Four of these posts hold a bearing support parallel to a gearmotor's mounting plate, 66 mm away. An M10 screw runs through each and clamps it with about 25 kN. The supported bearing takes up to 5 kN sideways from a chain, shared by the four posts. A moving chain and the edge of a wall both pass 14 mm from the post's axis. The inside of the hull is dry. A robot has two such sets, so 2,400 posts are needed a year.

Sideways load bends each post in an S, with the largest moment at its ends: 1,250 N x 33 mm = 41 N m. A tube of 20 mm outside and 11 mm bore has a section modulus of 714 mm³, so that is 58 MPa.

The screw's 25 kN presses on 219 mm², or 114 MPa. This is more than the bending takes away, so the end faces never open. The sum, 172 MPa, is about half of S355's yield.

The 11 mm bore clears the screw, and the outside stays 4 mm from chain and wall. Thick-walled tube saves drilling 66 mm deep 2,400 times a year. Each piece is faced and parted on the lathe, because four equal lengths with square ends keep the bearing in line. Tumbling takes off the burrs before zinc plating.

The part in build123d (millimetres):

```python
"""Bridge sleeve."""

from build123d import *

WALL_X = 220
WALL_T = 4
CLEAR = {3: 3.4, 4: 4.5, 5: 5.5, 6: 6.6, 8: 9, 10: 11, 12: 13.5, 16: 17.5}  # clearance holes by screw
INNER_UNIT_X = WALL_X - WALL_T
BRIDGE_X = 282
BRIDGE_BOLT = 10
SLEEVE_D = 20
UP = (Align.CENTER, Align.CENTER, Align.MIN)

with BuildPart() as tube:
    Cylinder(SLEEVE_D / 2, BRIDGE_X - INNER_UNIT_X, align=UP)
    Cylinder(CLEAR[BRIDGE_BOLT] / 2, BRIDGE_X - INNER_UNIT_X, align=UP, mode=Mode.SUBTRACT)

result = tube.part
```
